At a palletizing robot's elbow a three-armed lever passes the levelling force from one link to the next. 200 a year, outdoors-grade paint, dusty air.

Datum: the elbow pivot's axis and the lever's front face.
- Pivot: two tapered bearings of 80 mm outside diameter, whose cups end 70 mm behind the face, then a 75 mm seal. A front cover needs six M5 on 92 mm.
- Link joints at (305, 250) and (-275, 250): bearings of 55 mm, 46 mm deep, then a 52 mm seal. Caps need four M4 on 68 mm. The links begin 65 mm behind the face.
- Two M6 at (-216, 259) and (-188, 245) for a cable bracket.
- A metal target for a proximity switch, 163 mm behind the face, with its edge at (-19, 175).
- The links bring 259 N m about the pivot at rest, and about 600 the other way in a full-speed swing.

Three deep bearing seats, a web between them and a long target behind make this a casting. Sand-cast ductile iron suits 200 a year and takes the threads directly.

All three seats open to the front, so they can be bored in one clamping, which keeps the centre distances that level the load. The lever is 60 mm thick at the link joints, 5 mm clear of the links, and its hub runs back to 83 mm for the pivot's seal. Between the eyes a pocket from the front leaves a 17 mm web with a rim round it. At the neck beside the pivot the web is about 90 mm deep. In a full-speed swing it alone sees 600 N m / (17 × 90² / 6) = 26 MPa, and the rim takes the twist from links that pull behind the web.

The switch's target is a drafted block cast on the back of the web, so it can't come loose.

The model, in build123d:

```python
"""Rocker. The pivot's axis is Z, and the front face lies at z = 265, facing +Z."""

import math
from collections import namedtuple
from functools import cache
from build123d import *

REAR_CRANK, FRONT_CRANK = (305, 250), (-275, 250)  # the link joints, from the pivot
FORE_HIGHEST = 165
OVERRUN = 1  # degrees past the arm's highest angle, where the target meets the switch
DRAFT, STOCK, LEAD_IN = 1.5, 3, 0.5
PLUG = 14
PITCH = {3: 0.5, 4: 0.7, 5: 0.8, 6: 1, 8: 1.25, 10: 1.5, 12: 1.75, PLUG: 1.5, 16: 2, 20: 2.5, 32: 1.5}
CORE_HOLE = {3: 2.5, 4: 3.3, 5: 4.2, 6: 5, 8: 6.8, 10: 8.5, 12: 10.2, PLUG: 12.5, 16: 14, 20: 17.5, 32: 30.5}
DOWN = Vector(0, 0, -1)


def polar(r, angle, centre=(0, 0)):
    return centre[0] + r * math.cos(math.radians(angle)), centre[1] + r * math.sin(math.radians(angle))


def ring(diameter, count, first=0, centre=(0, 0)):
    """Points on a bolt circle."""
    return [polar(diameter / 2, first + 360 * k / count, centre) for k in range(count)]


def level(points, z, frame=Location()):
    """Plane points at height z of a frame."""
    return [(frame * Pos(p[0], p[1], z)).position for p in points]


def eye(x, y, r):
    """A round that an outline wraps; a plain (x, y, r) is a corner rounded with r."""
    return x, y, r, "eye"


def tangents(rounds):
    """The outward direction of the straight that leaves each round (x, y, signed radius)."""
    pairs = zip(rounds, rounds[1:] + rounds[:1])
    return [math.atan2(b[1] - a[1], b[0] - a[0]) - math.acos((a[2] - b[2]) / math.dist(a[:2], b[:2])) for a, b in pairs]


def corner_arcs(marks, inset=0.0, z=0.0):
    """Start, middle and end of the arc at each mark; at a sharp corner the three are one."""
    if len(marks) == 1:
        return [[Vector(*polar(marks[0][2] - inset, a, marks[0]), z) for a in (0, 180, 360)]]
    out = tangents([(m[0], m[1], m[2] if len(m) == 4 else 0) for m in marks])
    arcs = []
    for k, (x, y, r, *is_eye) in enumerate(marks):
        turn = (out[k] - out[k - 1]) % math.tau
        if not is_eye:
            turn = (turn + math.pi) % math.tau - math.pi
            r = math.copysign(r, turn)
            back, mid = r / math.cos(turn / 2), out[k - 1] + turn / 2
            x, y = x - back * math.cos(mid), y - back * math.sin(mid)
        reach, angles = r - inset, (out[k - 1], out[k - 1] + turn / 2, out[k])
        if r == 0 or reach * turn <= 0:
            reach, angles = reach / math.cos(turn / 2), [angles[1]] * 3
        arcs.append([Vector(x + reach * math.cos(a), y + reach * math.sin(a), z) for a in angles])
    return arcs


def outline(marks, inset=0.0, z=0.0):
    """A face of straights and tangent arcs through corners and eyes, given anticlockwise."""
    if len(marks) == 1:
        return Face(Wire.make_circle(marks[0][2] - inset, Plane((*marks[0][:2], z))))
    arcs, edges = corner_arcs(marks, inset, z), []
    for arc, following in zip(arcs, arcs[1:] + arcs[:1]):
        if arc[0] != arc[1]:
            edges.append(Edge.make_three_point_arc(*arc))
        edges.append(Edge.make_line(arc[2], following[0]))
    return Face(Wire(edges))


def box_marks(x0, y0, x1, y1, r):
    return [(x0, y0, r), (x1, y0, r), (x1, y1, r), (x0, y1, r)]


def centred(size, r, at=(0, 0)):
    return box_marks(at[0] - size[0] / 2, at[1] - size[1] / 2, at[0] + size[0] / 2, at[1] + size[1] / 2, r)


def drafted(marks, wide, narrow, edge=0, draft=DRAFT, end_marks=None):
    """A cast boss or pocket, from its outline at z = wide to z = narrow, where its edge is rounded."""
    inset = abs(narrow - wide) * math.tan(math.radians(draft))
    body = Solid.make_loft([outline(marks, 0, wide).outer_wire(), outline(end_marks or marks, inset, narrow).outer_wire()], ruled=True)
    return body.fillet(edge, body.faces().sort_by(Axis.Z)[-1 if narrow > wide else 0].edges()) if edge else body


def rod(d, low, high, at=(0, 0)):
    return Solid.make_cylinder(d / 2, high - low, Plane((*at, low)))


def turned(profile):
    """A solid of revolution about Z from (radius, z) points."""
    return Solid.revolve(Face(Wire.make_polygon([(r, 0, z) for r, z in profile])), 360, Axis.Z)


Bore = namedtuple("Bore", "at along d depth kind")


def bores(kind, points, along, d, depth):
    return [Bore(Vector(p), Vector(along), d, depth, kind) for p in points]


def tap_drill_depth(hole):
    return hole.depth + 3 * PITCH[hole.d]


def bore_solid(hole):
    r, depth = hole.d / 2, hole.depth
    if hole.kind == "tap":
        core, deep = CORE_HOLE[hole.d] / 2, tap_drill_depth(hole)
        profile = [(0, 0), (r, 0), (r, depth), (core, depth), (core, deep), (0, deep + 0.6 * core)]
    elif hole.kind == "sink":
        profile = [(0, 0), (r, 0), (0, r)]
    elif hole.kind == "seat":
        profile = [(0, 0), (r + LEAD_IN, 0), (r, LEAD_IN), (r, depth), (0, depth)]
    else:
        profile = [(0, 0), (r, 0), (r, depth), (0, depth + (0 if hole.kind == "flat" else 0.6 * r))]
    return Location(Plane(hole.at, z_dir=hole.along)) * turned(profile)


def machine(part, holes):
    """Cuts the holes from the part that is being built, those of one kind and size together."""
    for size in dict.fromkeys((h.kind, h.d, tuple(h.along)) for h in holes):
        add([bore_solid(h) for h in holes if (h.kind, h.d, tuple(h.along)) == size], mode=Mode.SUBTRACT)


BRACKET_SCREWS = [(-216, 259), (-188, 245)]
ROCKER_W, ROCKER_PARTING, ROCKER_WEB, ROCKER_HUB_W = (205, 265), 216, 224, 182
ROCKER = [eye(0, 0, 58), (102, 98, 210), eye(*REAR_CRANK, 50), (12, 152, 400), eye(*FRONT_CRANK, 50), (-120, 62, 400)]
ROCKER_POCKET = [(-58, 36, 12), (0, 74, 50), (46, 42, 12), (92, 110, 110), (250, 202, 12), (240, 256, 12), (12, 136, 380), (-222, 252, 12), (-238, 194, 12),
                 (-118, 80, 200)]
ROCKER_BOSS, ROCKER_CLAMPS = (85, 136), [(222, 216), (-208, 206)]  # the web is clamped through two holes of its own
ROCKER_SHOULDER = 195
PIVOT_BEARING = (50, 80, 20)
ROCKER_SEAL = (60, 75, 8)
COVER_SCREWS = ring(92, 6, 30)
EYE_LENGTH = 60
LINK_BEARING = (30, 55, 17)
LINK_SEAL = (38, 52, 7)
LINK_SEAT = 46
CAP_SCREWS = ring(68, 4, 45)
Dog = namedtuple("Dog", "place section root tip buffer w sides", defaults=(None, None, ()))
SWITCH_RADIUS = 180
SWITCH_ANGLE = -66
SWITCH = (30, 46, 14)
SWITCH_GAP = 4
SWITCH_BOSS = Dog(Rot(0, 0, SWITCH_ANGLE) * Pos(SWITCH_RADIUS, 0), (42, 54), 0, 84)
VANE = Dog(Rot(0, 0, FORE_HIGHEST - OVERRUN + SWITCH_ANGLE) * Pos(SWITCH_RADIUS - 4, -24), (30, 42), ROCKER_PARTING, SWITCH_BOSS.tip + SWITCH[2] + SWITCH_GAP)


def dog_body(dog):
    return dog.place * drafted(centred(dog.section, 3), dog.root, dog.tip)


def link_housing(centre, face):
    """Bearing seat, seal seat and cap screws of one link joint."""
    return (bores("seat", level([centre], face), DOWN, LINK_BEARING[1], LINK_SEAT)
            + bores("flat", level([centre], face - LINK_SEAT), DOWN, LINK_SEAL[1], EYE_LENGTH - LINK_SEAT + 1)
            + bores("tap", level(CAP_SCREWS, face, Pos(*centre)), DOWN, 4, 10))


@cache
def rocker_body():
    far, near = ROCKER_W
    with BuildPart() as body:
        add(drafted(ROCKER, ROCKER_PARTING, near + STOCK))
        add(drafted(ROCKER, ROCKER_PARTING, far + 2, 4))
        add(drafted(ROCKER_POCKET, near + STOCK, ROCKER_WEB, 6, 4), mode=Mode.SUBTRACT)
        add(drafted([eye(-4, 60, 7), eye(-10, 190, 7)], ROCKER_WEB - 1, near - 8, 3, 3))
        add(drafted([eye(*ROCKER_BOSS, 14), eye(ROCKER_BOSS[0], 190, 14)], ROCKER_WEB - 1, near - 14, 3, 3))
        add(drafted([eye(0, 0, 50)], far + 4, ROCKER_HUB_W - STOCK, draft=3))
        add(dog_body(VANE))
        for centre in (REAR_CRANK, FRONT_CRANK):
            add(drafted([eye(*centre, 43)], far + 4, far - STOCK, draft=5))
    return body.part


rocker_web_holes = bores("drill", level([ROCKER_BOSS], ROCKER_W[1] - 14), DOWN, 9, 46) + bores("drill", level(ROCKER_CLAMPS, ROCKER_WEB), DOWN, 6.6, 19)
rocker_holes = (link_housing(REAR_CRANK, ROCKER_W[1]) + link_housing(FRONT_CRANK, ROCKER_W[1])
                + bores("seat", [(0, 0, ROCKER_W[1])], DOWN, PIVOT_BEARING[1], ROCKER_W[1] - ROCKER_SHOULDER)
                + bores("flat", [(0, 0, ROCKER_SHOULDER)], DOWN, ROCKER_SEAL[1], ROCKER_SHOULDER - ROCKER_HUB_W + 1)
                + bores("tap", level(COVER_SCREWS, ROCKER_W[1]), DOWN, 5, 12) + bores("tap", level(BRACKET_SCREWS, ROCKER_W[1]), DOWN, 6, 12))

with BuildPart() as rocker:
    add(rocker_body())
    split(bisect_by=Plane.XY.offset(ROCKER_W[1]), keep=Keep.BOTTOM)
    add(rod(110, ROCKER_HUB_W - 10, ROCKER_HUB_W), mode=Mode.SUBTRACT)
    add([rod(100, ROCKER_W[0] - 10, ROCKER_W[0], centre) for centre in (REAR_CRANK, FRONT_CRANK)], mode=Mode.SUBTRACT)
    machine(rocker, rocker_web_holes + rocker_holes)

result = rocker.part
```
